The battery of our hospital delivery robot goes in and out from below, through an opening in the floor plate. You design what it stands on.

Zero is the opening's centre at the floor plate's underside; x is across. The opening is 174 (x) × 189 (y) mm. The pack is 166 × 181 × 125 mm, its edges rounded to 3 mm, and weighs 4.9 kg, and its underside is to lie at −1.5. A hold-down strap, 56 wide, has 1.5 mm feet flat against the plate's underside, from y = ±91 to ±115. M5 threads in the plate lie on a 36 × 212 pattern, and the same screws pass through the feet.

Sills double the pack's weight. Technicians change packs with hand tools, and wet mops pass below. Stay above −10. Yearly need: 200.

The pack has to hang from four screws that already pass through the strap's feet, so the tray shares them. It is 1.5 mm DC01, lasered, bent twice and zinc-plated against the wet.

The floor is 170 × 181 mm with an 18 mm lip along each side. The lips stand 167 mm apart inside, so the pack drops in with 0.5 mm each side, and they pass the 174 mm opening with 2 mm to spare. They locate the pack across and stiffen the sheet.

From each open end a tongue 56 mm wide reaches under the strap's foot, making 230 mm overall, with two 5.5 mm holes. Over a sill each tongue carries 48 N at 15.5 mm from its screws. Across the holes that is about 44 MPa, well within mild steel.

Four screws out, and tray, pack and strap come down together.

The model, in FreeCAD:

```python
"""Battery tray. Closes the battery's opening from below. Here z = 0 is the tray's own underside, 3 mm below the floor plate's."""

import FreeCAD as App
import Part
from FreeCAD import Vector

SHEET_T = 1.5
CLEAR = {3: 3.4, 4: 4.5, 5: 5.5, 6: 6.6}
BATTERY = (166, 181, 125)
STRAP_W, STRAP_FOOT, STRAP_SCREWS, TRAY_LIP = 56, 24, (36, 212), 18


def grid(dx, dy):
    """The corners of a pattern dx by dy; a pitch of 0 leaves a pair."""
    return [(x, y) for x in sorted({-dx / 2, dx / 2}) for y in sorted({-dy / 2, dy / 2})]


def trough(half, length, z, r):
    """Block centred on the Y axis, from z up by the lip's height, its two long bottom edges rounded to r."""
    block = Part.makeBox(2 * half, length, TRAY_LIP, Vector(-half, -length / 2, z))
    edges = [e for e in block.Edges
             if abs(e.CenterOfMass.y) < 1e-6 and abs(e.CenterOfMass.z - z) < 1e-6]
    return block.makeFillet(r, edges)


half = BATTERY[0] / 2 + 0.5 + SHEET_T

# bent sheet, each bend with an inner radius of SHEET_T
tray = trough(half, BATTERY[1], 0, 2 * SHEET_T)
tray = tray.cut(trough(half - SHEET_T, BATTERY[1] + 2, SHEET_T, SHEET_T))

# tongues under the strap's feet
length = BATTERY[1] + 1 + 2 * STRAP_FOOT
tongues = Part.makeBox(STRAP_W, length, SHEET_T, Vector(-STRAP_W / 2, -length / 2, 0))
corners = [e for e in tongues.Edges if e.BoundBox.ZLength > SHEET_T / 2]
tongues = tongues.makeFillet(3, corners)
tray = tray.fuse(tongues).removeSplitter()

holes = [Part.makeCylinder(CLEAR[5] / 2, SHEET_T + 2, Vector(x, y, -1)) for x, y in grid(*STRAP_SCREWS)]
tray = tray.cut(holes)

result = tray
Part.show(result)
```
